A soft gripping surface is wanted for the end of a prosthetic thumb. It must not peel off or roll when the thumb pinches, and a fitter should be able to replace it.

The thumb's hard end segment is two nylon halves that meet on the plane x = 0. Taking the thumb's main pivot as origin, with z to the tip and y to the gripping side, the seat for the soft part runs straight between the points (y, z) = (8.6, 62.5), (6.2, 66), (5.2, 75), (0.4, 85.5) and (-2.3, 92.3). The segment is 22 mm wide at z = 62, 17 at 75 and 14 at 85. Inside it, a screw along x at (-0.3, 73.5) draws the halves together through a 5.6 mm boss, and a second boss of 3 mm stands at (-1.3, 81.2). The nylon between the halves may be hollowed to suit.

A pinch presses with about 9 N, and forced loads reach 29 N. Expect skin, food and washing-up water. 100 a year.

Glue holds poorly on silicone, so this pad is held by shape. A tongue, 6 mm thick and about 10 mm deep, reaches from its back into the hollow between the two nylon halves. Two eyes in the tongue, 5.6 and 3 mm, fit round the bosses there. Once the halves are screwed together, the pad can neither pull out nor turn; undoing them frees it for replacement.

Silicone gives grip and stands washing. The pad is about 7 mm thick over the seat at its fullest, so it yields round small objects, and it thins toward the tip. It is up to 16.6 mm wide, with well-rounded edges.

It is pressed in a mould of two plates that part on its middle plane. The eyes run square to that plane, in the direction in which the mould opens, so no loose cores are needed.

The part in build123d (millimetres):

```python
"""Thumb pad."""

import math
from functools import cache
from build123d import *

THUMB_SCREW = (-0.3, 73.5)
THUMB_PAD_ROWS = [(62.8, 6, 0, 11, 4), (65, 7.6, -1, 12.3, 5.5), (70, 8.3, -3, 13, 6.5), (79, 7.7, -5, 11.2, 6.5), (86.5, 6, -6, 7, 5), (90.3, 3.8, -6, 2.6, 3), (91.6, 1.8, -5, 0.2, 1.5)]
THUMB_PAD_SEAT = [(8.6, 62.5), (6.2, 66), (5.2, 75), (0.4, 85.5), (-2.3, 92.3)]
THUMB_PAD_FOOT, THUMB_PAD_FOOT_W = [(6.3, 68.3), (-3.8, 68.3), (-5.4, 70.5), (-5.4, 78), (-5, 85), (1.2, 85), (5.7, 75)], 6  # a tongue between the halves
THUMB_PAD_EYES = [(THUMB_SCREW, 5.6), ((-1.3, 81.2), 3)]  # two bosses of the halves pass through that tongue
CUT, KEEP = Mode.SUBTRACT, Mode.INTERSECT


def between(rows, at):
    """The row at a place, on curves that pass through the given rows without overshooting them."""
    steps = [b[0] - a[0] for a, b in zip(rows, rows[1:])]
    rates = [[(v - u) / h for u, v in zip(a, b)] for a, b, h in zip(rows, rows[1:], steps)]
    slopes = [rates[0], *([2 * p * q / (p + q) if p * q > 0 else 0 for p, q in zip(a, b)] for a, b in zip(rates, rates[1:])), rates[-1]]
    k = min(max(sum(r[0] <= at for r in rows) - 1, 0), len(steps) - 1)
    t, h = min(max((at - rows[k][0]) / steps[k], 0), 1), steps[k]
    return (at, *[(1 + 2 * t) * (1 - t) ** 2 * a + t * (1 - t) ** 2 * h * p + t * t * (3 - 2 * t) * b + t * t * (t - 1) * h * q for a, b, p, q in zip(rows[k], rows[k + 1], slopes[k], slopes[k + 1])][1:])


def even(rows, count):
    """Rows at even steps along the surface, so that a loft through them doesn't bulge."""
    run = [0]
    for a, b in zip(rows, rows[1:]):
        run.append(run[-1] + math.hypot(b[0] - a[0], max(abs(v - u) for u, v in zip(a[1:], b[1:]))))
    return [between([(s, *r) for s, r in zip(run, rows)], run[-1] * k / (count - 1))[1:] for k in range(count)]


def limb(rows, count=20):
    """A smooth body along z through rows of z, half width, two y and a corner radius."""
    with BuildPart() as body:
        for z, half, y0, y1, corner in even(rows, count):
            with BuildSketch(Plane.XY.offset(z)):
                with Locations((0, (y0 + y1) / 2)):
                    RectangleRounded(2 * half, y1 - y0, min(corner, 0.9 * half, 0.45 * (y1 - y0)))
        loft()
    return body.part


def rod(d, start, end, mode=Mode.ADD):
    way = Vector(end) - Vector(start)
    add(Solid.make_cylinder(d / 2, way.length, Plane(origin=start, z_dir=way)), mode=mode)


def polygon(points, mode=Mode.ADD):
    area = sum(a[0] * b[1] - a[1] * b[0] for a, b in zip(points, points[1:] + points[:1]))
    return Polygon(*(points if area > 0 else points[::-1]), align=None, mode=mode)


def prism(plane, points, amount, mode=Mode.ADD, both=False):
    with BuildSketch(plane) as outline:
        polygon(points)
    extrude(plane * outline.sketch_local, amount=amount, dir=plane.z_dir, both=both, mode=mode)


@cache
def pad_tongue():
    with BuildPart() as tongue:
        prism(Plane.YZ, THUMB_PAD_FOOT, THUMB_PAD_FOOT_W / 2, both=True)
        for at, d in THUMB_PAD_EYES:
            rod(d, (-10, *at), (10, *at), CUT)
    return tongue.part


def over_pad_seat():
    return [*THUMB_PAD_SEAT, (20, 99), (20, THUMB_PAD_SEAT[0][1])]


with BuildPart() as pad:
    add(limb(THUMB_PAD_ROWS, 14))
    prism(Plane.YZ, over_pad_seat(), 12, KEEP, both=True)
    add(pad_tongue())

result = pad.part
```
